Four cam followers tilt the cradle of a wafer-cassette handler inside a vacuum load lock. This part is the follower's running ring, 600 a year.

The host's metal tracks are cut for followers 27 mm in diameter and 14.5 mm wide. Any one follower may carry 450 N radially, and it rolls to and fro through 200,000 exchanges.

Inside run two ball bearings, 19 mm outside and 6 mm wide. From the face toward the cradle, they lie at 1 to 7 mm and 8.5 to 14.5 mm. Between their inner rings sits a spacer, 11.5 mm outside and 1.5 mm wide; the inner rings are also 11.5 mm outside. Only the inner rings are clamped, so the ring itself must not creep sideways off its bearings.

It runs dry, at 1e-5 mbar and 15 to 60 °C. Wafers travel close by, so it must not hold a static charge.

PEEK runs dry on a metal track and suits vacuum at 60 °C; the ESD grade lets charge leak away to the metal it touches. The tyre is turned, with the tread and both bearing seats cut in one chucking, the far seat by a back-boring tool through the rib, so that they run true to each other.

The tread is 27 mm in diameter and 14.5 wide, as the tracks ask. The seats are 18.92 mm, 0.08 tight on the bearings. Warmed by 40 °C, PEEK outgrows the steel by about 37e-6 × 19 × 40 = 0.03 mm, so 0.05 of the grip is left.

Grip alone might let the tyre creep under rolling load. A rib 1.5 mm wide therefore stands between the two bearings, and each is pressed home against it. The rib's 12 mm bore clears the spacer and inner rings by 0.25 all round.

The seats are 7 deep on the cradle side and 6 deep outside, which puts the outer bearing flush with the face. A lead-in 0.3 a side and 0.7 deep starts each bearing straight.

The part in CadQuery (millimetres):

```python
"""Roller tyre. Both bearings are pressed home on the rib between them, which keeps it from walking off."""

import cadquery as cq

BEARING = {608: (8, 12.5, 22, 7), 698: (8, 11.5, 19, 6), 689: (9, 11.5, 17, 5), 63000: (10, 14.8, 26, 12)}  # bore, inner ring, outside, width
_, _, ROLLER_SEAT_D, ROLLER_BEARING_W = BEARING[698]
TYRE_PRESS = 0.08
EDGE = 0.5
ROLLER_D = 27
ROLLER_W = 14.5
ROLLER_CHAMFER = 1.5
ROLLER_RIB = 1.5
ROLLER_RIB_D = 12
TYRE_SEATS = (ROLLER_W - ROLLER_BEARING_W - ROLLER_RIB, ROLLER_BEARING_W)  # depths, inner and outer
TYRE_LEAD = (0.3, 0.7)  # lead-in of each seat: a side, deep

seat, (flare, deep) = ROLLER_SEAT_D - TYRE_PRESS, TYRE_LEAD
inner, outer = TYRE_SEATS

# Half section, radius by height
section = [
    (seat / 2 + flare, 0),
    (ROLLER_D / 2 - ROLLER_CHAMFER, 0),
    (ROLLER_D / 2, ROLLER_CHAMFER),
    (ROLLER_D / 2, ROLLER_W - EDGE),
    (ROLLER_D / 2 - EDGE, ROLLER_W),
    (seat / 2 + flare, ROLLER_W),
    (seat / 2, ROLLER_W - deep),
    (seat / 2, ROLLER_W - outer),
    (ROLLER_RIB_D / 2, ROLLER_W - outer),
    (ROLLER_RIB_D / 2, inner),
    (seat / 2, inner),
    (seat / 2, deep),
]

tyre = cq.Workplane("XZ").polyline(section).close().revolve(360, (0, 0, 0), (0, 1, 0))

result = tyre
```
